Robot leads twist inside a fixed steel tube as the machine turns 180° each way, thousands of times a day. They need a surface that doesn't wear their sheaths.

- Tube: upright, 47 bore, 55 outside, 149 long.
- Its lower end stands 3 above the underside of a casting, inside a 55 bore that is open downward. The part goes in from there.
- The bundle fills a circle of 40.5. Plugs up to 27 across pass through one at a time.
- Below the tube, the leads swing out sideways into a loop.
- The part may not stand above the tube's upper end, and must not creep out or turn.
- Some grease mist; 400 needed each year.

Sliding sheaths want a smooth, dry-running plastic, so the liner is acetal, turned from tube. The bore is 42, just over the 40.5 bundle, and the wall that remains in the 47 tube is 2.4 mm.

A press fit along the whole 148 mm shank would be hard to push home. Only the first 20 mm above the collar are oversize, at 47.4. A short taper follows, and the rest is 46.8, which slides in freely.

A light press of 0.08 wouldn't hold. Over 47 mm, acetal shrinks about 0.0046 mm more than steel for each °C, so 17 °C of cooling takes up the whole 0.08, and the grip relaxes with age too. The liner could then turn, or drop out of the tube. The 20 mm are therefore 0.4 over the tube's bore, and go in under a press: if half of that 0.4 relaxes, 0.2 is left, and 20 °C of cooling takes only 0.09 of it. The press closes the liner's own bore there to about 41.6, which still clears the bundle.

The collar at the lower end is 54 across and 8 mm high. It stops against the tube's end, fits the 55 bore around it, and covers the steel edge where the leads bend most. Its mouth opens from 42 to 50 in two tapers over 10 mm, so the loop leaves over a flare instead of a corner.

The length is 8 + 148 = 156 mm, which leaves the top 1 mm below the tube's end. A top level with the tube would leave nothing for warmth: at 25 °C more, the liner outgrows the steel by nearly 0.4 mm and would stand above the tube's end, which it may not. The thin shank is turned against the tailstock.

The part in OpenSCAD (millimetres):

```openscad
// Tube liner. The leads turn in it, and swing out over its bell mouth. z = 0 is the collar's lower end, 8 below that of the tube.

$fn = 96;

DECK_Z = 197;
DECK_T = 20;
FLOOR_Z = 322;

edge = 0.5;  // Edges that stand out are chamfered.

CARRIER1_Z = DECK_Z - 4;
UNDER_Z = CARRIER1_Z - DECK_T;
// UNDER_Z and FLOOR_Z are the heights of the tube's ends
TUBE_D = 55;
TUBE_BORE = 47;
LINER_BORE = 42;
LINER_COLLAR = 8;
TUBE_L = FLOOR_Z - UNDER_Z;
LINER_L = LINER_COLLAR + TUBE_L - 1;  // warm, it outgrows the tube

collar_r = (TUBE_D - 1) / 2;
press_r = (TUBE_BORE + 0.4) / 2;  // pressed by 0.4, as cold and age take part of the grip
body_r = (TUBE_BORE - 0.2) / 2;
bore_r = LINER_BORE / 2;

// The line of the outside, upward, as (radius, z) corners
outside = [
    [collar_r - edge, 0],
    [collar_r, edge],
    [collar_r, LINER_COLLAR - edge],
    [collar_r - edge, LINER_COLLAR],
    [press_r, LINER_COLLAR],
    [press_r, LINER_COLLAR + 20],
    [body_r, LINER_COLLAR + 24],
    [body_r, LINER_L - edge],
    [body_r - edge, LINER_L]
];

// The line of the bore, downward to the bell mouth
inside = [
    [bore_r + edge, LINER_L],
    [bore_r, LINER_L - edge],
    [bore_r, 10],
    [bore_r + 1, 4],
    [bore_r + 4, 0]
];

module liner() {
    rotate_extrude()
        polygon(concat(outside, inside));
}

liner();
```
